Used pipette tips drop into this tub beside a bench robot. It packs flat for transport, is pulled up for use, and goes through an autoclave at 121 °C.

It stands loose in a tray. Datum is the robot's axis on the bench. The tray follows a line with corners (x, y, radius): (-536, -262, 44), (-284, -262, 36), (-284, -178, 14), (-207, -178, 30), (-219, -60, 200), (-160, 98, 34), (-310, 98, 200), (-478, -40, 300). Its flat floor is at z = 4 and lies 31.5 inside that line. Its raised rim, from 8 to 26 inside, is at z = 16.5; a clip on it adds 2 mm. The tub may not pass the line, where the robot's foot stands close.

Packed height is 40 mm at most. The load is plastic tips and a few drops of liquid. 400 a year.

It must fold many times and stand 121 °C, so I press it from silicone in one piece.

The floor is 2 mm thick and lies flat in the tray. Around it a wall about 2 mm thick rises outward to the rim, at 51 mm. Pushing the rim down lays the wall in folds, with three crests and two valleys; pulling it up straightens them.

Folded, the highest crest is at 29 mm. The valleys stop at about 20, which is 1.5 mm above the clip on the tray's rim, so the floor carries the tub and the folds hang free.

It is moulded raised, so this is its relaxed shape and it stands by itself. Moulded folded, it would pack flat by itself but not stay up in use: nothing locks its short, thick walls along the straight sides, and the rim would sink back from about 51 mm to 29 when let go.

Folding turns over two parts of the wall, each 5.45 mm high between its bends, and so lowers the rim by 2 x (5.45 + 5.45) = 21.8 mm, from 51 to 29.2. At the four bends beside them a groove, on the side that closes, thins the wall to 1 mm.

These bends still carry the wall. I take silicone of 60 Shore A, with a modulus of about 3.5 MPa. Beyond the lowest bend each millimetre of a straight side weighs 0.08 g, about 11 mm out, which makes 0.0086 N mm. That turns a bend 2 mm long by 0.0086 x 2 / (3.5 / 12) = 0.06 rad, or 3°, where folding takes 97°. Soft sides bulge a little all the same, so the rim is drawn 4 mm inside the tray's line.

For transport the rim must be held down all round, as it would rise beside a single strap. I ask the packing's designer for a plywood board of 350 x 360 x 5 mm to lie on the rim, and two straps, 1 mm thick, that cross over the board and under the tray. Packed height is then 29 + 5 + 4 = 38 mm at most, where the straps cross.

Wall and grooves step outward and never under one another, so the mould opens straight up without cores. The outline follows the tray's line and stays inside it.

The part in CadQuery (millimetres):

```python
"""Tub."""

import math
import cadquery as cq

TUB = [(-536, -262, 44), (-284, -262, 36), (-284, -178, 14), (-207, -178, 30), (-219, -60, 200), (-160, 98, 34), (-310, 98, 200), (-478, -40, 300)]
# Moulded raised. Two grooves on top and two underneath thin the wall to 1 mm where it folds
TUB_TOP = [(4, 48), (5, 51), (8, 51), (10.4, 47.4), (10.4, 45.6), (11, 44.7), (12.2, 44.7), (19.4, 33.9), (19.4, 32.1), (20, 31.2), (21.2, 31.2), (25.4, 24.9), (34, 6)]
TUB_UNDER = [(4.3, 44.5), (6.4, 44.5), (7.2, 48.6), (13.2, 39.6), (14.4, 39.6), (15, 38.7), (15, 36.9), (22.2, 26.1), (23.4, 26.1), (24, 25.2), (24, 23.4), (32.6, 4)]
Z = cq.Vector(0, 0, 1)


def outline(corners, z, inset=0, least=4):
    """A closed line of straights and arcs round counter-clockwise corners (x, y, radius), set in all round, at height z."""
    points, bends = [cq.Vector(x, y) for x, y, _ in corners], []
    for k, (_, _, radius) in enumerate(corners):
        a, b = (points[k] - points[k - 1]).normalized(), (points[(k + 1) % len(points)] - points[k]).normalized()
        turn = math.atan2(a.cross(b).z, a.dot(b))
        inward = Z.cross(a + b).normalized()
        tip = points[k] + inward * (inset / math.cos(turn / 2))
        r = max(radius - math.copysign(1, turn) * inset, min(radius, least))
        reach = r * math.tan(abs(turn) / 2)
        bends.append((tip - a * reach, tip + inward * math.copysign(r / math.cos(turn / 2) - r, turn), tip + b * reach))
    start, middle, end = bends[0]
    line = cq.Workplane("XY", origin=(0, 0, z)).moveTo(start.x, start.y).threePointArc((middle.x, middle.y), (end.x, end.y))
    for start, middle, end in bends[1:]:
        line = line.lineTo(start.x, start.y).threePointArc((middle.x, middle.y), (end.x, end.y))
    return line.close().val()


def tub_loft(section):
    """A solid through the tub's outline at each (inset, z), shut flat at the first and the last."""
    return cq.Solid.makeLoft([outline(TUB, z, inset, 6) for inset, z in section], True)


def make_tub():
    return cq.Workplane(obj=tub_loft(TUB_UNDER[::-1] + TUB_TOP)).clean()


result = make_tub()
```
